A motor's two connectors are mounted on one plate that closes the connector box. Positions are (x, y) from the box centre, in mm, with x toward the shaft end.

- Box: four M4 countersunk screws on a 65 mm square, over a gasket; the opening is a cross, 76 mm across with arms 52 mm wide, and the screws enter the bosses left in its corners.
- Cable hood: four M5 screws on an 86 mm square enter the box rim beside the plate.
- D-sub: centre (-19.5, 0), shell 9.2 wide and 40.8 long on its rear side, M3 screws 47.04 apart along y.
- Power connector: centre (10.5, 0), shell 19.5 × 47, M3 screws 59 apart along y.
- Both connectors fit from below. Their screws must lie flush on top.
- Two M4 guide pins at (-11.5, ±33).
- The plate must conduct to earth. Coolant mist is possible while the hood is off.
- 1,500 a year.

The plate is flat and full of openings, so it is laser-cut from DC01 sheet, and a change of connector needs no new die. Zinc plating protects it and keeps it conductive.

At 85 mm square it covers the 76 mm opening with 4.5 mm of seal on each side. Its corners would foul the hood screws, so they are rounded by 10 mm, which leaves 4.8 mm from the edge to each screw's centre.

The thickness is 2.5 mm. An M4 countersink of 8 mm over a 4.5 mm hole takes 1.75 mm of that, so a cylindrical land remains below the head. The M3 countersinks are 6 mm across.

Both cut-outs are 0.3 mm larger than their shells all round, so the screws and not the edges locate the connectors. A web of 15 mm is left between them, which keeps the plate stiff when plugs are pushed in. The guide pins have plain 4.5 mm holes.

The part in CadQuery (millimetres):

```python
"""Connector plate. In service the machine's cable hood, on the four holes of the rim, shuts it in."""

import math
import cadquery as cq

CLEAR = {3: 3.4, 4: 4.5, 5: 5.5, 8: 9}
COUNTERSINK = {3: 6, 4: 8}
PLATE, PLATE_R, PLATE_T, PLATE_PITCH = 85, 10, 2.5, 65
DSUB_X = -19.5
DSUB_PITCH = 47.04
DSUB_SHELL = (9.2, 39.8)
POWER_X = 10.5
POWER_PITCH = 59
POWER_SHELL = (19.5, 47)
POST_X = -11.5
POST_PITCH = 66
CUTOUT_PLAY = 0.3


def tan(angle):
    return math.tan(math.radians(angle))


def corners(x, y):
    return [(x, y), (-x, y), (-x, -y), (x, -y)]


PLATE_HOLES = corners(PLATE_PITCH / 2, PLATE_PITCH / 2)
CONNECTOR_HOLES = [(x, side * pitch / 2) for x, pitch in ((DSUB_X, DSUB_PITCH), (POWER_X, POWER_PITCH)) for side in (1, -1)]
POST_HOLES = [(POST_X, side * POST_PITCH / 2) for side in (1, -1)]


def d_outline(grow):
    """The shell of the D-sub, grown all round; its long side is the rear one."""
    w, l = DSUB_SHELL[0] / 2 + grow, DSUB_SHELL[1] / 2 + grow + 0.5
    short = l - 2 * w * tan(10)
    points = [(-w, -l), (w, -short), (w, short), (-w, l), (-w, -l)]
    return cq.Sketch().polygon(points).vertices().fillet(2.8 + grow)


dsub_cutout = (
    cq.Workplane("XY", origin=(DSUB_X, 0, 0))
    .placeSketch(d_outline(CUTOUT_PLAY))
    .extrude(PLATE_T)
)
power_cutout = (
    cq.Workplane("XY", origin=(POWER_X, 0, 0))
    .rect(*(size + 2 * CUTOUT_PLAY for size in POWER_SHELL))
    .extrude(PLATE_T)
    .edges("|Z")
    .fillet(3.5 + CUTOUT_PLAY)
)

plate = (
    cq.Workplane("XY")
    .rect(PLATE, PLATE)
    .extrude(PLATE_T)
    .edges("|Z")
    .fillet(PLATE_R)
    .cut(dsub_cutout)
    .cut(power_cutout)
)
for d, holes in ((4, PLATE_HOLES), (3, CONNECTOR_HOLES)):
    plate = (
        plate.faces(">Z")
        .workplane(origin=(0, 0, PLATE_T))
        .pushPoints(holes)
        .cskHole(CLEAR[d], COUNTERSINK[d], 90)
    )
plate = (
    plate.faces(">Z")
    .workplane(origin=(0, 0, PLATE_T))
    .pushPoints(POST_HOLES)
    .hole(CLEAR[4])
)

result = plate
```
